Two fixed surfaces form a glider's V-tail, and each plugs into a socket on the tail boom. Measure outward from the apex of the V, and aft from the socket's front end. The socket's mouth is 23 mm out, its floor 14.9 mm out; from 5.6 to 59.8 mm aft the floor drops to 11.9 mm out. Its slot is 2.7 mm wide and 65.7 mm long, open at both ends, and the panel is glued into it. A control surface 237 mm long hinges on the panel's rear edge with tape: the hinge line passes 78.7 mm aft at 16 mm out, and sweeps back 3.7 degrees. At least 120 cm² of fixed area is needed. The air load is about 6.3 N, square to the panel and some 105 mm out. It sits far behind the balance point, so it must be very light. 400 panels a year, left and right together.

Far aft, each gram costs about two in the nose, so the panel is a flat board and not a built-up section. Cedar of 2.5 mm is light and stiff enough. At the socket's mouth the load gives 6.3 x 82 = 517 N mm. The socket grips 65.7 mm of the panel's 79 mm there, so this falls on a section 65.7 x 2.5 mm (68 mm³) and makes 7.6 MPa, a small part of cedar's bending strength along the grain.

The outline is routed. A straight leading edge runs from a root chord of about 81 mm and ends in an arc at the tip, 253 mm out, which gives some 135 cm². The rear edge follows the hinge line with a 0.3 mm gap.

A tenon 54 mm long and 3 mm deep fits the deeper part of the socket and fixes the panel fore and aft. Round reliefs at its shoulders let them seat squarely, since a cutter can't leave a sharp inside corner. The leading edge is rounded by 1 mm on both faces. Both faces being alike, one panel serves left and right.

The part in build123d (millimetres):

```python
"""Tail panel. The same on both faces, so that one panel serves left and right.

x runs outward from the apex of the V, and y aft, with the socket's front end at y = 556.3. z = 0 is the middle of the thickness.
"""

import math
from build123d import *

HINGE_GAP = 0.3
TAIL_SWEEP = 3.7
TAIL_T, TAIL_EDGE_R = 2.5, 1
TAIL_ROOT, TAIL_TIP, TAIL_HINGE_Y = 15, 253, 635
TAIL_NOSE = ((15, 554), (200, 600), (240, 622))  # straight leading edge, then an arc through the third point
TAIL_TENON, TAIL_TENON_Y = 12, (562, 616)
RUDDER_FROM = 16


def tan(a): return math.tan(math.radians(a))


def tail_hinge(x):
    """A tail panel's rear edge at x."""
    return x, TAIL_HINGE_Y + (x - RUDDER_FROM) * tan(TAIL_SWEEP) - HINGE_GAP


def tail_outline():
    root, corner, bulge = TAIL_NOSE
    with BuildSketch() as outline:
        with BuildLine():
            Polyline(tail_hinge(TAIL_TIP), tail_hinge(TAIL_ROOT), (TAIL_ROOT, TAIL_TENON_Y[1]), (TAIL_TENON, TAIL_TENON_Y[1]), (TAIL_TENON, TAIL_TENON_Y[0]),
                     (TAIL_ROOT, TAIL_TENON_Y[0]), root, corner)
            ThreePointArc(corner, bulge, tail_hinge(TAIL_TIP))
        make_face()
        with Locations((TAIL_ROOT - 1.1, TAIL_TENON_Y[0] - 1.1), (TAIL_ROOT - 1.1, TAIL_TENON_Y[1] + 1.1)):  # reliefs at the tenon's shoulders
            Circle(1.7, mode=Mode.SUBTRACT)
    return outline.sketch


with BuildPart() as panel:
    extrude(tail_outline(), TAIL_T / 2, both=True)
    nose = [e for e in panel.edges() if abs(e.center().Z) > 1 and e.length > 30 and e.center().X > 50 and e.center().Y < TAIL_HINGE_Y]
    fillet(nose, TAIL_EDGE_R)

result = panel.part
```
